A serving robot's chassis has three flat decks, one above the other, and this part keeps them apart. Four stand in each storey, so eight go into a robot and 480 into a year's build.

The clear height is 126 mm in both storeys. From the bottom up, the decks are 6, 4 and 5 mm thick. Each has a 6.6 mm hole on the part's axis, open to a screwdriver from the deck's far side; the shop keeps M6 x 16 cap screws.

When a guest leans on the tray, one of these takes up to 300 N along its axis, pushing or pulling, and 20 N sideways. The battery's minus is tied to the frame at one of them, so it must conduct. Indoors, dry.

Both storeys are equally high, so one part serves all eight places. It is a length of 16 mm aluminium bar, faced to 126 mm. The lathe gives square ends, and these set the decks parallel.

Each end has an M6 thread 14 mm deep in an 18 mm hole. After passing the deck, a 16 mm screw still enters 10 to 12 mm, which is ample in aluminium, and doesn't reach the end of the thread.

The 16 mm diameter leaves 5 mm of metal round the thread and a broad seat on the deck. Strength hardly matters: 20 N sideways bends the end with 1.3 N m, about 3 MPa, and 300 N along it adds 2 MPa. The 0.5 mm chamfers take off the sharp rim. Bare aluminium makes the electrical contact, if the steel decks are kept free of paint under it.

CAD program (build123d, mm):

```python
"""Pillar."""

import math
from build123d import *

PILLAR_D, PILLAR_L = 16, 126
M6_BLIND = (18, 14)
CUT = Mode.SUBTRACT
Z = Vector(0, 0, 1)
PITCH = {3: 0.5, 4: 0.7, 5: 0.8, 6: 1, 8: 1.25, 10: 1.5}


def at(point, way=Z):
    """A place whose z axis points that way."""
    return Plane(point, z_dir=way).location


def blind_hole(mouth, way, d, deep, thread_deep=0):
    """A drilled hole with its point; with thread_deep, d is the thread's diameter."""
    core = (d - PITCH[d] if thread_deep else d) / 2
    wide = [(d / 2, 0), (d / 2, thread_deep), (core, thread_deep)] if thread_deep else [(core, 0)]
    section = Plane.XZ * rounded([(0, 0), *wide, (core, deep), (0, deep + core / math.tan(math.radians(59)))])
    return at(mouth, way) * Solid.revolve(section, 360, Axis.Z)


def rounded(corners, closed=True):
    """Lines through the corners (x, y, radius), each corner rounded: a face, or a wire if it is open."""
    points, edges, ends = [Vector(c[0], c[1]) for c in corners], [], []
    for k, p in enumerate(points):
        r = corners[k][2] if len(corners[k]) > 2 else 0
        if r:
            a, b = (points[k - 1] - p).normalized(), (points[(k + 1) % len(points)] - p).normalized()
            half = math.radians(a.get_angle(b)) / 2
            ends.append((p + a * (r / math.tan(half)), p + (a + b).normalized() * (r / math.sin(half) - r), p + b * (r / math.tan(half))))
        else:
            ends.append((p, p, p))
    for k, (first, middle, last) in enumerate(ends):
        if first != last:
            edges.append(Edge.make_three_point_arc(first, middle, last))
        if (closed or k + 1 < len(ends)) and (last - ends[(k + 1) % len(ends)][0]).length > 1e-6:
            edges.append(Edge.make_line(last, ends[(k + 1) % len(ends)][0]))
    if not closed:
        return Wire(edges)
    face = Face(Wire(edges))
    return face if face.normal_at().Z > 0 else -face


def turned(section):
    """A body of revolution about z from its half section (r, z, radius)."""
    with BuildPart() as body:
        with BuildSketch(Plane.XZ):
            add(rounded(section))
        revolve(axis=Axis.Z)
    return body.part


r = PILLAR_D / 2
with BuildPart() as pillar:
    add(turned([(0, 0), (r - 0.5, 0), (r, 0.5), (r, PILLAR_L - 0.5), (r - 0.5, PILLAR_L), (0, PILLAR_L)]))
    add([blind_hole((0, 0, z), way, 6, *M6_BLIND) for z, way in ((0, Z), (PILLAR_L, -Z))], mode=CUT)

result = pillar.part
```
